One outer leg of a three-legged transformer core, 50 Hz.

- Datum: the leg's axis, where it crosses the centre line of the lower yoke.
- Windings: they slide over the leg on a tube with a 204 mm bore.
- Window: 540 mm clear between the yokes.
- Yokes: cut to the same section as this leg, joined to it at the top and bottom corners, and 190 deep.
- The upper yoke goes on after the windings.
- Duty: 9.6 V for each turn, at a flux density of no more than 1.7 T.
- No-load loss runs all year, so it matters.
- Surroundings: mineral oil.
- 240 legs a year.

Flux density sets the area: 9.6 / (4.44 x 50 x 1.7) = 0.0254 m² of steel. A single square stack inside a 204 mm bore could not reach that, so the section is stepped.

Five strip widths, 190, 170, 140, 100 and 60, build up to stacks of 62, 105, 142, 173 and 190. Every corner lies on a circle of about 200 mm, which leaves 2 mm to the tube. The area is 28 400 mm² gross, about 27 300 of steel, and the flux density comes to 1.6 T.

Grain-oriented strip has low loss only along its rolling direction. The strips therefore run along the leg, and both ends are mitred at 45 degrees, so that the flux turns at the joint and not across the grain. On the widest strips the outer edge is 920 long and the inner edge 540, the height of the window. The strips are 0.27 mm thick, stacked and clamped.

The model, in build123d:

```python
"""Outer limb."""

from build123d import *

BAR_T = 6.35
SKID_H = 50.8
TANK_FOOT = SKID_H + BAR_T
CORE_STEPS = [(190, 62), (170, 105), (140, 142), (100, 173), (60, 190)]  # strip width, stack
CORE_D = 190
CORE_WINDOW_H = 540
CORE_FOOT_T = 22
CORE_FOOT_Z = TANK_FOOT + 3  # core and coils hang from the lid; the feet only steady them
YOKE_Z = (CORE_FOOT_Z + CORE_FOOT_T + CORE_D / 2, CORE_FOOT_Z + CORE_FOOT_T + 1.5 * CORE_D + CORE_WINDOW_H)
X, Y, Z = Vector(1, 0, 0), Vector(0, 1, 0), Vector(0, 0, 1)
KEEP = Mode.INTERSECT
CENTRE = [(0, 0)]


def about(size, middle=0):
    """The two ends of a size that lies about a middle."""
    return middle - size / 2, middle + size / 2


def outline(points):
    with BuildSketch() as sketch:
        Polygon(*points, align=None)
    return sketch.sketch


def rectangles(w, h, spots=CENTRE, radius=0, angle=0):
    with BuildSketch() as sketch:
        with Locations(*spots):
            RectangleRounded(w, h, radius, rotation=angle) if radius else Rectangle(w, h, rotation=angle)
    return sketch.sketch


def pad(axis, span, section, mode=Mode.ADD):
    """Extrudes a sketch along an axis, from one end of the span to the other."""
    plane, way = {"X": (Plane.YZ.offset(span[0]), X), "Y": (Plane.XZ.offset(-span[0]), Y), "Z": (Plane.XY.offset(span[0]), Z)}[axis]
    extrude(plane.location * section, amount=span[1] - span[0], dir=way, mode=mode)


def core_packets(axis, span, mitres):
    """Packets of strip, stepped to fill a circle, within an outline that is seen along x. The step-lap joints are drawn as plain mitres"""
    for width, stack in CORE_STEPS:
        pad(axis, span, rectangles(stack, width))
    pad("X", about(CORE_D), outline(mitres), KEEP)


outer = True

r, rise = CORE_D / 2, YOKE_Z[1] - YOKE_Z[0]
far_side = [(r, -r), (r, rise + r)] if outer else [(0, 0), (r, r), (r, rise - r), (0, rise)]
with BuildPart() as part:
    core_packets("Z", (-r, rise + r), [*far_side, (-r, rise - r), (-r, r)])

result = part.part
```
